A drive wheel's axle lies in a slot on the underside of an aluminium block, and your part keeps it there. The axle is 16 mm thick with two flats 14 mm apart. Its lower flat, 7.7 mm wide, stands 0.5 mm proud of the block's underside, which is 30 mm wide along the axle. Two M6 threads, 15 mm deep, lie 18 mm ahead of the axle's centre and 18 mm behind it.

The motor twists the axle with up to 10 N m in both directions, and it must not work loose. The part passes through a floor opening that reaches 31 mm from the axle's centre on its shorter side. Wheels are changed from below, in a workshop. The robot works indoors on floors that are mopped. We need 6,000 a year.

Because the flat stands proud, a plain flat bar will do: it touches the axle before it touches the block, and all the screws' pull goes into the flats.

I saw it from 30 x 8 mm steel bar, 56 mm long, which passes the opening with 3 mm to spare on the tight side. Two 6.6 mm holes, 36 mm apart, take the M6 screws.

The twist bears on one edge of the flat with about 10 / 0.0077 = 1,300 N. Between the screws that bends the bar with some 11 N m, or 35 MPa in a section of 30 x 8 mm. The rest of the strength is for tightening: the bar yields at about 5 kN a screw, which sets the limit for the torque wrench.

There is no left or right and no top or bottom, so it can't be fitted wrongly. Tumbling takes off the saw's burrs, and zinc plating keeps mop water from rusting it.

CAD program (CadQuery, mm):

```python
"""Axle cap."""

import cadquery as cq

CAP = (30, 56, 8)
CAP_PITCH = 36
CLEAR = {3: 3.4, 3.5: 3.9, 4: 4.5, 5: 5.5, 6: 6.6}
SIDES = (1, -1)


result = (
    cq.Workplane("XY")
    .rect(*CAP[:2])
    .pushPoints([(0, way * CAP_PITCH / 2) for way in SIDES])
    .circle(CLEAR[6] / 2)
    .extrude(CAP[2])
)
```
